A shelf for the electronics of a mobile robot, above its battery and between its side walls. Coordinates in mm from the ground midway between the drive wheels, y rearward.

- The walls' inner faces stand at x ±83, from y −215 to 296, with holes for 4.8 rivets at z 301, y −195, −160, 160, 220 and 275.
- Controller box, 3 kg, 142 wide at its base and 150 over its lid, from z 309 up, from y −135 to 125, its base at z 285: M4 screws from above at (±26, −118) and (±23, 108).
- Laser stand: M4 from above at (±51, −204).
- Two circuit boards, centred at (±39, 250): M3 on a 56 × 70 pattern, undersides at z 290.
- Cables rise from below near y −179 and need 115 × 20 clear.
- The battery's top is at z 271 from y −150 to 170. Keep 5 clear of it.
- No access from below once the battery is in.
- 300 a year, dry rooms.

Every screw is driven from above and nobody can hold a nut below, so the threads must stay in the floor. I use 3 mm 5052 sheet, laser-cut and bent, with six 5.4 mm holes for pressed-in M4 nuts and eight 4.2 mm holes for pressed-in M3 standoffs. The nuts' bodies are 2 high and hang to z 280, 9 above the battery.

The load is only 3 kg, so stiffness between the walls matters more than strength. Both long edges turn up 30 mm and take five rivets each, 19 above the underside.

The cable opening is 124 × 26 with 8 mm corners. It leaves 14 mm of flat on each side before the bends. In front of it a strip 23 mm wide remains, and the laser stand's two nuts sit in the middle of that strip.

The part in OpenSCAD (millimetres):

```openscad
// Payload floor.

$fn = 96;

CLINCH_M4 = 5.4;  // shank of a self-clinching M4 nut
STANDOFF_D = 4.2;
T = 3;
BEND_R = 4;
BEND = T + BEND_R;
WALL_X = 83;
WALL_Y0 = -215;
WALL_Y1 = 303;
BAY_Z = 282;  // underside of payload floor
LEG = 30;  // a riveted flange
RIVET_UP = 19;  // its rivets' distance from the corner
RIVET_HOLE = 5;
BAY_RIVET_YS = [-195, -160, 160, 220, 275];
FLOOR_OPENING = [62, -192, -166, 8];  // half width, y from, y to, corner radius
HAT_Y = -204;
HAT_SCREW_X = 51;
CORE_SCREWS = [[26, -118], [23, 108]];
BAY_BOARD_AT = [39, 250];
BAY_BOARD = [66, 80];
BOARD_INSET = 5;
SIDES = [1, -1];  // left, right
eps = 0.01;

BAY_NUTS = [for (side = SIDES, p = concat(CORE_SCREWS, [[HAT_SCREW_X, HAT_Y]])) [side * p[0], p[1]]];
BAY_BOARD_HOLES = [for (j = [-1, 1], i = [-1, 1])
    [i * (BAY_BOARD[0] / 2 - BOARD_INSET), j * (BAY_BOARD[1] / 2 - BOARD_INSET)]];
BAY_STANDOFFS = [for (side = SIDES, p = BAY_BOARD_HOLES)
    [side * BAY_BOARD_AT[0] + p[0], BAY_BOARD_AT[1] + p[1]]];


// A trough with lower corners of radius r about the bends' centres, open to the top.
module trough(r, top) {
    half = WALL_X - BEND;
    hull() {
        for (side = SIDES)
            translate([side * half, BEND]) circle(r);
        translate([-half - r, BEND]) square([2 * (half + r), top - BEND]);
    }
}

// A floor between the side walls, its edges bent up.
module channel(z, y0, y1, rivet_ys) {
    difference() {
        translate([0, y1, z])
            rotate([90, 0, 0])
                linear_extrude(y1 - y0)
                    difference() {
                        trough(BEND, LEG);
                        trough(BEND_R, LEG + eps);
                    }
        for (y = rivet_ys)
            translate([0, y, z + RIVET_UP])
                rotate([0, 90, 0])
                    cylinder(d = RIVET_HOLE, h = 2 * (WALL_X + eps), center = true);
    }
}

// Round holes through the floor's sheet.
module holes(points, diameter) {
    for (p = points)
        translate([p[0], p[1], BAY_Z - eps])
            cylinder(d = diameter, h = T + 2 * eps);
}

// The way for the cables that come up from battery, bumper and low laser.
module floor_opening() {
    half = FLOOR_OPENING[0];
    y0 = FLOOR_OPENING[1];
    y1 = FLOOR_OPENING[2];
    corner = FLOOR_OPENING[3];
    translate([0, (y0 + y1) / 2, BAY_Z - eps])
        linear_extrude(T + 2 * eps)
            offset(r = corner)
                square([2 * (half - corner), y1 - y0 - 2 * corner], center = true);
}

module payload_floor() {
    difference() {
        channel(BAY_Z, WALL_Y0, WALL_Y1 - BEND, BAY_RIVET_YS);
        holes(BAY_NUTS, CLINCH_M4);
        holes(BAY_STANDOFFS, STANDOFF_D);
        floor_opening();
    }
}

payload_floor();
```
